At the mouth of a sweeper's brush tunnel hangs a slit rubber strip, which a small lifter raises to let cans in. This part clamps the strip to its hinge and passes on the lifter's turn.

Measure from the hinge pin's axis and the middle of the mouth.
- The mouth is 538 mm wide between steel walls; the strip is 534 mm wide and 2 mm thick, and its lower edge is 104 mm below the pin.
- The hinge's knuckle has a radius of 2.8 mm. Its leaf has 4.8 mm holes 11.4 mm below the pin, every 60 mm from −210 to +210 mm.
- Two steel cranks, 6.35 mm thick, join this part at −164 and −136 mm.
- A wedged bottle may hold the lower edge with 30 N, at either end.
- Wet grit, constant small knocks.
- Quantity: 200 a year.

The bar must press the rubber evenly over its whole width and carry the cranks' turning force to the far end. I use a flat strip of S235, 534 × 24 × 3.04 mm, laser cut. It leaves 2 mm to each wall, and steel lets the cranks be welded on.

Its top edge is 5 mm below the pin and so clears the knuckle. Its lower edge is at 29 mm, which leaves 75 mm of rubber free to part for leaves.

The worst case is a bottle at the end away from the cranks: 30 N × 104 mm = 3.1 N m over 403 mm. A 24 × 3.04 mm strip then sees about 46 MPa of shear and twists about 4.4°, which the rubber tolerates.

Four M4 threads are tapped in the bar at ±90 and ±210 mm, in line with the hinge's holes and clear of both cranks. The bar is coated after welding with the threads masked.

CAD program (CadQuery, mm):

```python
"""Flap bar."""

import cadquery as cq

SHEET = 3.04
HINGE_HOLES = 11.4
HINGE_PITCH = 60
TUNNEL_HALF = 269
BAR_TOP = 5
BAR_W = 24

HINGE_X = [HINGE_PITCH * k for k in (-3.5, -1.5, 1.5, 3.5)]

FLAP_W = 2 * TUNNEL_HALF - 4

bar = (
    cq.Workplane("XY", origin=(0, -BAR_TOP - BAR_W / 2, 0))
    .box(FLAP_W, BAR_W, SHEET, centered=(True, True, False))
    .edges("|Z")
    .fillet(3)
    .faces(">Z")
    .workplane(origin=(0, 0, SHEET))
    .pushPoints([(x, -HINGE_HOLES) for x in HINGE_X])
    .hole(4)  # M4
)

result = bar
```
